- Weatherproof housing for a look-out camera and two lamps at the edge of a field robot's deck.
- Datum: centre of the front window's face; y up, z back.
- Contents: camera 90 x 25 x 25, held from below by M4 screws at x = ±22.5, z = 18; one lamp at each side of it, body 21 x 33 x 13 behind the window; an M12 cable socket facing down.
- Front: a 3 mm acrylic window, bonded in.
- Mount: a shelf 80 wide, from z = 104 back, y = -29 to -21; M5 bolts from below at x = ±28, z = 114 and 140, through 5.5 mm holes. The deck's rail stands behind, its face at z = 150, y = -21 to -1.
- A solar panel tilts above. Its lower edge sweeps forward to z = 120 at y = 1, and its upper edge to z = 101 at y = 16.
- IP65, sun and dust; light colour.
- 100 a year.

At 100 a year a mould isn't worth its price for this shape, so it is printed in ASA, which stands up to sunlight, and painted to seal the layers.

Camera and lamps side by side need about 153 mm, which with 3.5 mm walls gives a body 165 wide, 58 high and 149 deep. Behind the camera the roof slopes down to a tail 25 mm high, its top at y = -4, so the panel's edge passes about 5 mm above it.

It is printed standing on its front face. The room's ceiling therefore closes at 45 degrees from z = 55, and needs no support inside. The window's recess ends in a 45 degree step for the same reason.

The tail is solid and notched 8 mm for the shelf, so the undersides lie flush. Its back ends at z = 149, 1 mm short of the deck's rail: at z = 150 it would touch, and the bolts have only 0.25 mm of play in the shelf to make up for print, paint and weld. Four 6 mm holes take threaded inserts, since printed threads wear. The cable socket's hole is in the floor, where rain doesn't stand.

CAD program (build123d, mm):

```python
"""Camera housing. The window lies at z = 0 and y is up; the tail stays under the panel's front edge as it tilts."""

from build123d import *

def pair(x, y):
    return [(-x, y), (x, y)]


CLEAR = {3: 3.4, 4: 4.5, 5: 5.5, 6: 6.6, 8: 9, 10: 11}  # ISO 273 medium
PLUG_THREAD = 12
TUBE_Z = 635
SADDLE_SEAT = 25
DECK_Z = TUBE_Z + SADDLE_SEAT
EYE_L, EYE_H, EYE_DEPTH, EYE_Z, EYE_R, EYE_BLEND, EYE_WALL = 165, 58, 150, 681, 10, 20, 3.5  # camera housing
EYE_TAIL_H, EYE_SLOPE, EYE_ROOM, EYE_PLUG, EYE_PLUG_X, INSERT_D, INSERT_L = 25, (70, 115), 55, 62, 50, 6, 8
EYE_GAP = 1  # between the tail's back and the deck's rail
SHELF_W = 80
SHELF_T = DECK_Z - EYE_Z + EYE_H / 2
SHELF_START = 104
SHELF_SCREWS = pair(28, 114) + pair(28, 140)
WINDOW_T = 3
WINDOW_RIM = 2.5
STEREO_Z = 18
STEREO_SCREW = 22.5
UP = (Align.CENTER, Align.CENTER, Align.MIN)
DOWN = (Align.CENTER, Align.CENTER, Align.MAX)


def top(z):
    """A face that looks along +z."""
    return Plane.XY.offset(z)


def facing(origin, normal, x_dir):
    return Plane(origin, x_dir=x_dir, z_dir=normal)


def holes(face, spots, diameter, depth):
    with Locations(face), Locations(*spots):
        Cylinder(diameter / 2, depth, align=DOWN, mode=Mode.SUBTRACT)


def eye_outline(inset):
    with BuildSketch() as sketch:
        RectangleRounded(EYE_L - 2 * inset, EYE_H - 2 * inset, EYE_R - inset)
    return sketch.sketch


floor, roof, tail, back = -EYE_H / 2, EYE_H / 2, EYE_TAIL_H - EYE_H / 2, EYE_DEPTH - EYE_GAP
with BuildPart() as room:
    extrude(eye_outline(EYE_WALL), amount=EYE_DEPTH - 50)
    split(bisect_by=facing((0, roof - EYE_WALL, EYE_ROOM), (0, 1, 1), (1, 0, 0)), keep=Keep.BOTTOM)
with BuildPart() as part:
    extrude(eye_outline(0), amount=EYE_DEPTH)
    with BuildSketch(Plane.YZ) as side:
        Polygon((floor, 0), (roof, 0), (roof, EYE_SLOPE[0]), (tail, EYE_SLOPE[1]), (tail, back), (floor, back), align=None)
        fillet(side.vertices().filter_by_position(Axis.Y, *EYE_SLOPE), EYE_BLEND)
    extrude(amount=EYE_L, both=True, mode=Mode.INTERSECT)
    add(room.part, mode=Mode.SUBTRACT)
    extrude(eye_outline(WINDOW_RIM), amount=WINDOW_T, mode=Mode.SUBTRACT)
    extrude(top(WINDOW_T) * eye_outline(WINDOW_RIM), amount=EYE_WALL - WINDOW_RIM, taper=45, mode=Mode.SUBTRACT)
    with Locations((0, floor, SHELF_START - 0.5)):
        Box(SHELF_W + 1, 2 * SHELF_T, EYE_DEPTH, align=UP, mode=Mode.SUBTRACT)
    holes(Plane.XZ.offset(-floor - SHELF_T), SHELF_SCREWS, INSERT_D, INSERT_L + 5)
    holes(Plane.XZ.offset(-floor), pair(STEREO_SCREW, STEREO_Z), CLEAR[4], EYE_WALL)
    holes(Plane.XZ.offset(-floor), [(EYE_PLUG_X, EYE_PLUG)], PLUG_THREAD + 0.5, EYE_WALL)

result = part.part
```
